An optical encoder on a motor's rear needs a carrier that holds its lamp and its circuit board in line. Heights count from the motor's rear face, which has a 15 mm bore and M2.5 threads at 13.2 mm radius, at 90°, 210° and 330°. The lamp, with a 5.4 mm rim and a 4.7 mm can, rests at 5 mm height and 10.5 mm radius, at 0°, with its wires leading outward. The board's underside lies at 16 mm; it takes 2.2 mm tapping screws at 15.2 mm radius (30°, 150°, 270°) and has 1.6 mm locating holes at 15.7 mm radius (120°, 300°). A 25 mm glass disc turns at 12.9 to 13.9 mm, on a hub 11 mm across from 3.4 mm up and 14 mm from 6.9 mm up. The cover leaves 36 mm diameter. It runs at 100 °C, and the disc's gap to the board's optics is only 0.3 mm; 20,000 a year.

With a gap of 0.3 mm the board's height must not creep at 100 °C. PPS with 40 % glass stays stiff there and moulds closely, so posts, dowels and lamp seat come out in one piece.

A 14.95 mm pilot centres it. The floor is 2 mm thick, stiffened by a rim 1.5 mm thick and 7.5 mm high at 35 mm diameter. Three posts rise to 16 mm. Solid, they would sink and shrink unevenly, so they are cored from below and keep a 1.8 mm screw hole in the top 7 mm. They taper, and pass the disc's edge by 0.4 mm. Screws have play, so two slimmer posts end in 1.55 mm dowels that place the board.

The lamp sits in a short tower with a 5.46 mm recess and a slot toward the rim for its wires. The tower ends at 6 mm, under the wide part of the hub.

CAD program (CadQuery, mm):

```python
"""Encoder base."""

from math import cos, radians, sin, tan
import cadquery as cq

BOARD_T = 1.6
BASE_D, BASE_FLOOR, BASE_WALL, BASE_WALL_H, BASE_H = 35, 2, 1.5, 7.5, 16
BASE_PILOT_D, BASE_PILOT_H, BASE_PLAY, BASE_BORE = 15, 1.5, 0.05, 11.5
BASE_SCREW_R, BASE_SCREWS = 13.2, (90, 210, 330)
POST_R, POST_D, POST_HOLE, POST_HOLE_H, POST_CORE, POSTS = 15.2, 4.8, 1.8, 7, 2.2, (30, 150, 270)
DOWEL_R = 15.7
DOWEL_POST_D = 3
DOWEL_D = 1.55
DOWELS = (120, 300)
TRACK_R, LAMP_SEAT, LAMP_TOWER_D, LAMP_WAY = 10.5, 5, 7.2, 3.2
LAMP_RIM = (5.4, 0.3)
SMALL_CLEAR = 2.9


def polar(radius, angle):
    return radius * cos(radians(angle)), radius * sin(radians(angle))


def lean(height, angle):
    return height * tan(radians(angle))


def cones(points, bottom_radius, top_radius, height, z=0):
    """Upright cones standing at height z on the given points."""
    cone = cq.Solid.makeCone(bottom_radius, top_radius, height)
    return cq.Workplane("XY", origin=(0, 0, z)).pushPoints(points).eachpoint(lambda loc: cone.moved(loc))


outside, pilot = BASE_D / 2, (BASE_PILOT_D - BASE_PLAY) / 2
slope = lean(BASE_WALL_H, 0.8)
base = (
    cq.Workplane("XZ")
    .polyline([
        (BASE_BORE / 2, -BASE_PILOT_H),
        (pilot - 0.3, -BASE_PILOT_H),
        (pilot, 0.3 - BASE_PILOT_H),
        (pilot, 0),
        (outside, 0),
        (outside - slope, BASE_WALL_H),
        (outside - BASE_WALL + slope, BASE_WALL_H),
        (outside - BASE_WALL, BASE_FLOOR),
        (BASE_BORE / 2 + 0.1, BASE_FLOOR),
    ])
    .close()
    .revolve(360, (0, 0, 0), (0, 1, 0))
    .edges("%CIRCLE")
    .filter(lambda e: abs(e.radius() - (outside - BASE_WALL)) < 1e-4)
    .fillet(0.3)
)

# posts for the board, cored from below
posts = [polar(POST_R, a) for a in POSTS]
base = (
    base.union(cones(posts, POST_D / 2 + 0.05, POST_D / 2 - 0.15, BASE_H))
    .cut(cq.Workplane("XY").pushPoints(posts).circle(POST_HOLE / 2).extrude(BASE_H))
    .cut(cones(posts, POST_CORE / 2 + 0.1, POST_CORE / 2 - 0.05, BASE_H - POST_HOLE_H))
)

# two dowels that place the board
dowels = [polar(DOWEL_R, a) for a in DOWELS]
base = (
    base.union(cones(dowels, DOWEL_POST_D / 2 + 0.1, DOWEL_POST_D / 2 - 0.1, BASE_H))
    .union(cq.Workplane("XY", origin=(0, 0, BASE_H)).pushPoints(dowels).circle(DOWEL_D / 2).extrude(BOARD_T))
    .edges(">Z")
    .chamfer(0.3)
)

# the lamp's tower, open toward the wall for its wires
tower = cones([(TRACK_R, 0)], LAMP_TOWER_D / 2 + 0.1, LAMP_TOWER_D / 2, LAMP_SEAT + 1 - BASE_FLOOR, BASE_FLOOR)
wire_way = (
    cq.Workplane("XY", origin=(TRACK_R + LAMP_WAY / 2, 0, BASE_FLOOR))
    .slot2D(2 * LAMP_WAY, LAMP_WAY)
    .extrude(LAMP_SEAT, taper=-1)
)
seat = cq.Workplane("XY", origin=(TRACK_R, 0, LAMP_SEAT)).circle(LAMP_RIM[0] / 2 + 0.03).extrude(1)
base = base.union(tower).cut(wire_way).cut(seat)

screws = [polar(BASE_SCREW_R, a) for a in BASE_SCREWS]
base = base.cut(cq.Workplane("XY").pushPoints(screws).circle(SMALL_CLEAR / 2).extrude(BASE_H))

result = base
```
